A lathe chuck is tightened with a 9 mm square key. This part takes the key at the rim and turns a bevel ring gear inside. Distances (mm) run along its axis, outward from the spindle axis.

- Torque: 75 N·m, both ways. Ratio 4.2 to 1.
- Ring gear: 42 teeth, module 2.25, pressure angle 22.5°, addendum 0.6 module, face from 34 to 48.25; cone apex on the spindle axis.
- Inner bearing: bore 9, from 21 to 31, with a shoulder at 31.
- Outer bearing: sleeve, bore 17, from 48.7 to 60.5; its inner face takes the outward thrust of 0.74 kN.
- The part goes in from the rim through a 26 mm bore, before the sleeve.
- Nothing may stand out beyond 62.5.
- Chips fall into the key's opening. Greased at assembly.
- Needed: 9,000 a year, three to a chuck.

Ratio 4.2 against 42 teeth gives ten. Ten standard teeth would be undercut at 22.5 degrees, so the addendum is lengthened by 0.3 module. The crown is cut off at 25.6 mm to pass the 26 mm bore.

The tooth force is 75 N·m / 9.8 mm = 7.7 kN, or 8.3 kN along the pressure line. The two bearings share it about equally. The pilot, 8.96 mm thick, sees 4.1 kN x 4.1 mm / 70.6 mm³ = about 240 MPa in bending at its shoulder. A tough core under a hard skin suits this, so it is 16MnCr5, turned from bar, case hardened and ground on both journals and the thrust face.

The 16.96 mm journal holds a broached 9.2 mm square, 11 mm deep, with 2 mm of wall at the corners. A 9.5 mm drilling runs 2.5 mm deeper as chip room. The part ends at 60.5 mm, 2 mm inside the rim.

The part in build123d (millimetres):

```python
"""Pinion."""

from math import acos, atan2, cos, degrees, hypot, pi, radians, sin, tan
from build123d import *

EDGE = 0.4
PLAY = 0.04  # of the pinions in their bearings
PINION_FLOAT = 0.2
MODULE, PINION_TEETH, RING_TEETH, PRESSURE_ANGLE = 2.25, 10, 42, radians(22.5)
ADDENDUM, DEDENDUM, SHIFT, BACKLASH = 0.9, 1.15, 0.3, 0.2
TOE_R = 34  # inner end of the teeth
PINION_END, SOCKET_W, SOCKET_DEPTH = 60.5, 9.2, 11  # a 9 mm square chuck key slips in
SOCKET_DRILL, SOCKET_DRILL_DEPTH, SOCKET_MOUTH = 9.5, 13.5, 11  # chip room under the square
PILOT_D, PILOT_END, NECK_D, SHOULDER_AT, HEEL_AT, JOURNAL_D = 9, 23, 12, 31, 48.4, 17
SLEEVE_D = 26


class Bevel:
    """One gear of the pair: axis z, cone apex at the origin, involute flanks on the back cone."""

    def __init__(self, teeth, mate, shift):
        self.cone, self.length = atan2(teeth, mate), MODULE * hypot(teeth, mate) / 2
        self.pitch = self.length * tan(self.cone)
        self.tip = self.pitch + (ADDENDUM + shift) * MODULE
        self.root = self.pitch - (DEDENDUM - shift) * MODULE
        self.gap = MODULE * (pi / 2 - 2 * shift * tan(PRESSURE_ANGLE)) + BACKLASH / 2
        self.back = Plane(Location((0, 0, self.length / cos(self.cone)), (0, degrees(self.cone), 0)))
        self.tip_slope = tan(self.cone + atan2(self.tip - self.pitch, self.length))

    def flank(self, r):
        roll = acos(min(1, self.pitch * cos(PRESSURE_ANGLE) / r))
        half = self.gap / 2 / self.pitch + tan(roll) - roll - tan(PRESSURE_ANGLE) + PRESSURE_ANGLE
        return r * cos(half), r * sin(half)

    def section(self):
        foot = self.root + 0.35 * MODULE
        with BuildSketch() as gap:
            with BuildLine():
                flank = Spline([self.flank(foot + (self.tip - foot) * i / 5) for i in range(7)])
                Polyline(flank @ 1, (self.tip + MODULE, (flank @ 1).Y), (self.tip + MODULE, 0))
                mirror(about=Plane.XZ)
                ThreePointArc(flank @ 0, (self.root, 0), ((flank @ 0).X, -(flank @ 0).Y))
            make_face()
        return gap.face()

    def tooth_gap(self):
        heel = self.back * self.section()
        with BuildPart() as gap:
            loft([scale(heel, by, about=(0, 0, 0), mode=Mode.PRIVATE) for by in (0.7, 1.05)], ruled=True)
        return gap.part


PINION = Bevel(PINION_TEETH, RING_TEETH, SHIFT)


def turned(*outline):
    """A solid of revolution about z, from (radius, z) corners."""
    with BuildPart() as solid:
        with BuildSketch(Plane.XZ):
            Polygon(*outline, align=None)
        revolve(axis=Axis.Z)
    return solid.part


def pinion_outline(stock=0):
    """From the pilot to the socket end, with grinding stock on the two journals and the thrust face."""
    pilot, journal, edge = (PILOT_D - PLAY) / 2 + stock, (JOURNAL_D - PLAY) / 2 + stock, EDGE + stock
    crown = (SLEEVE_D - EDGE) / 2  # the teeth pass through the sleeve's seat
    shoulder, heel = SHOULDER_AT + PINION_FLOAT / 2, HEEL_AT + stock
    return [(0, PILOT_END), (pilot - edge, PILOT_END), (pilot, PILOT_END + edge), (pilot, shoulder),
            (NECK_D / 2, shoulder), (NECK_D / 2, TOE_R), (TOE_R * PINION.tip_slope, TOE_R),
            (crown, crown / PINION.tip_slope), (crown, heel), (journal, heel), (journal, PINION_END - edge),
            (journal - edge, PINION_END), (0, PINION_END)]


with BuildPart() as pinion:
    add(turned(*pinion_outline()))
    with PolarLocations(0, PINION_TEETH, 90):
        add(PINION.tooth_gap(), mode=Mode.SUBTRACT)
    with Locations((0, 0, PINION_END)):
        CounterSinkHole(SOCKET_DRILL / 2, SOCKET_MOUTH / 2, SOCKET_DRILL_DEPTH, 90)
        Box(SOCKET_W, SOCKET_W, 2 * SOCKET_DEPTH, mode=Mode.SUBTRACT)

result = pinion.part
```
